- Holds the cell of a toy quadcopter. A child plugs it up into the belly and takes it out with two fingers, many times a week.
- Datum, mm: centre of the cell; x across, y aft, z up from the belly cover's inner face.
- Cell: 20 x 35 x 7. Allow 0.5 a side for its tolerance and 0.6 above for swelling.
- Well in the cover: 23.1 x 38.1 inside, corners 2.2, stop ledges at both ends at z 3.6.
- Beside the well the cover has openings out to x ±14.95, from y -4 to 17.5, in a flange 0.8 thick. The case must catch on their edges, hold against a 10 N tug, and enter one way only.
- A flat lid, 0.7 thick, closes the top flush with z 3.6. It must go on one way round.
- The ground is at z -15; stay 5 clear of it.
- 200,000 a year, plus spare batteries.

Daily bending of the latches decides the material: PA6 takes repeated strain and still fills a 0.7 mm wall. The case is injection moulded, with two slides for the finger pads.

A latch arm runs along each side, 1.8 mm thick and free for 18.5 mm, with a 1.6 mm gap to bend into. Its barb reaches 0.8 mm over the cover's edge. Moving it clear strains the root by 1.5 x 1.8 x 0.8 / 16.75² = 0.8 %. The barb sits near the arm's tip, where it swings furthest.

The finger pad lies close under the arm, so a firm pinch hardly twists it. It reaches 1.5 mm below the case and has a 1 mm lip to pull on.

A tab rises on each end wall, 8 mm wide in front and 12 mm behind. The tabs set the lid one way round and meet the stop ledges. The top edges are chamfered to find the well.

The model, in FreeCAD:

```python
"""Battery case, drawn where it sits in the aircraft: y runs aft from the nose and z up from the ground, so the brief's datum lies at (0, 84, 15)."""

import FreeCAD as App
import Part
from FreeCAD import Vector
from math import radians, sqrt, tan

BELLY_Z = 15
DRAFT = 0.6
CELL_W, CELL_L, CELL_T, CELL_Y = 20, 35, 7, 84
CELL_PLAY, CELL_SWELL = 0.5, 0.6  # on each side, for the pouch's tolerance, and over it
PACK_Z = 9.6
PACK_WALL = 0.7
PACK_R = 2
PACK_LEAD = 0.5
PACK_W, PACK_L = [size + 2 * (CELL_PLAY + PACK_WALL + 0.1) for size in (CELL_W, CELL_L)]
LID_Z = PACK_Z + PACK_WALL + CELL_T + CELL_SWELL
PACK_TOP, TAB_WIDTHS = LID_Z + PACK_WALL, (8, 12)  # a tab on each end wall sets the lid one way round, and stops the battery in its well
LATCH_YS = (80.5, 101)
LATCH_T = 1.8
LATCH_H = 6.6
LATCH_GAP = 1.6
LATCH_ROOT = 2
CATCH_Z, BARB_L, BARB_OUT, BARB_H = BELLY_Z + 0.3, 2.5, 1.05, 2.2
PAD_L, PAD_Z, PAD_LIP, LIP_Z = 6, 8.1, 1, 9  # a finger pad with a lip to pull on lies close under each arm, so that a firm pinch hardly twists it
BARB_Y = CELL_Y - (PAD_L - BARB_L) / 2  # over the pad's front end, where the arm swings furthest
LATCH_X = PACK_W / 2 + LATCH_GAP + LATCH_T


def outline(corners, z=0, inset=0):
    """A plan with rounded corners at height z, its sides moved in by inset; the corners are square and run clockwise."""
    points = [Vector(x, y, z) for (x, y), _ in corners]
    arcs = []
    for i, (_, r) in enumerate(corners):
        p = points[i]
        u = (points[i - 1] - p).normalize()
        v = (points[(i + 1) % len(points)] - p).normalize()
        centre = p + (u + v) * r
        radius = r - inset * u.cross(v).z  # an inner corner grows
        arcs.append((centre - v * radius, centre - (u + v) * (radius / sqrt(2)), centre - u * radius))
    edges = []
    for arc, following in zip(arcs, arcs[1:] + arcs[:1]):
        edges.append(Part.Arc(*arc).toShape())
        edges.append(Part.LineSegment(arc[2], following[0]).toShape())
    return Part.Wire(edges)


def drafted(corners, z, height, angle=DRAFT):
    """A level plan raised by height, or lowered if that is negative, with sides that lean in by angle."""
    end = outline(corners, z + height, abs(height) * slope(angle))
    return Part.makeLoft([outline(corners, z), end], True, True)


def slope(degrees):
    return tan(radians(degrees))


def pack_plan(grow=0):
    """The battery case from above."""
    x, y = PACK_W / 2 + grow, PACK_L / 2 + grow
    r = max(PACK_R + grow, 0.3)
    return [((-x, CELL_Y + y), r), ((x, CELL_Y + y), r), ((x, CELL_Y - y), r), ((-x, CELL_Y - y), r)]


def side_profile(points, y, length):
    """A profile of (x, z) points, extruded along y by length and centred on y."""
    corners = [Vector(px, y - length / 2, pz) for px, pz in points]
    return Part.Face(Part.makePolygon(corners + corners[:1])).extrude(Vector(0, length, 0))


def edges_at(shape, z):
    """The edges that lie level at height z."""
    return [e for e in shape.Edges if abs(e.CenterOfMass.z - z) < 0.001]


def make_battery_case():
    (tip, root), inner, top = LATCH_YS, LATCH_X - LATCH_T, PACK_Z + LATCH_H
    arm = [((PACK_W / 2 - PACK_WALL, root), 0.3), ((LATCH_X, root), 1.5), ((LATCH_X, tip), 0.3), ((inner, tip), 0.3), ((inner, root - LATCH_ROOT), 0.7), ((PACK_W / 2 - PACK_WALL, root - LATCH_ROOT), 0.3)]
    lean = (CATCH_Z - PACK_Z) * slope(DRAFT)
    upper, lower = [drafted(arm, CATCH_Z, z - CATCH_Z) for z in (top, PACK_Z)]
    barb = side_profile([(inner + 0.3, CATCH_Z), (LATCH_X + BARB_OUT, CATCH_Z), (LATCH_X + BARB_OUT, CATCH_Z + 0.3), (LATCH_X - 0.1, CATCH_Z + BARB_H), (inner + 0.4, CATCH_Z + BARB_H)], BARB_Y, BARB_L)
    face = LATCH_X - lean
    pad = side_profile([(inner + lean, PACK_Z), (inner + 0.4, PAD_Z), (face + PAD_LIP, PAD_Z), (face + PAD_LIP, LIP_Z), (face, LIP_Z + PAD_LIP / 2), (face, PACK_Z)], CELL_Y, PAD_L)
    pad = pad.makeFillet(0.4, [e for e in edges_at(pad, PAD_Z) if abs(e.Length - PAD_L) < 0.001])
    latch = upper.fuse(lower).fuse(barb).fuse(pad).removeSplitter()

    upper, lower = [drafted(pack_plan(), CATCH_Z, z - CATCH_Z) for z in (PACK_TOP, PACK_Z)]
    case = upper.fuse(lower).removeSplitter()
    case = case.makeFillet(1, edges_at(case, PACK_Z))
    case = case.makeChamfer(PACK_LEAD, edges_at(case, PACK_TOP))
    case = case.fuse(latch).fuse(latch.mirror(Vector(0, 0, 0), Vector(1, 0, 0))).removeSplitter()

    hollow = drafted(pack_plan(-PACK_WALL - 0.04), PACK_TOP, PACK_Z + PACK_WALL - PACK_TOP)
    hollow = hollow.makeFillet(0.4, edges_at(hollow, PACK_Z + PACK_WALL))
    case = case.cut(hollow)

    lid = Part.makeBox(PACK_W + 2, PACK_L + 2, PACK_WALL, Vector(-PACK_W / 2 - 1, CELL_Y - PACK_L / 2 - 1, LID_Z))
    for end, width in zip((-1, 1), TAB_WIDTHS):
        depth = PACK_WALL + 0.1
        lid = lid.cut(Part.makeBox(width, 2 * depth, PACK_WALL, Vector(-width / 2, CELL_Y + end * PACK_L / 2 - depth, LID_Z)))
    return case.cut(lid).removeSplitter()


result = make_battery_case()
Part.show(result)
```
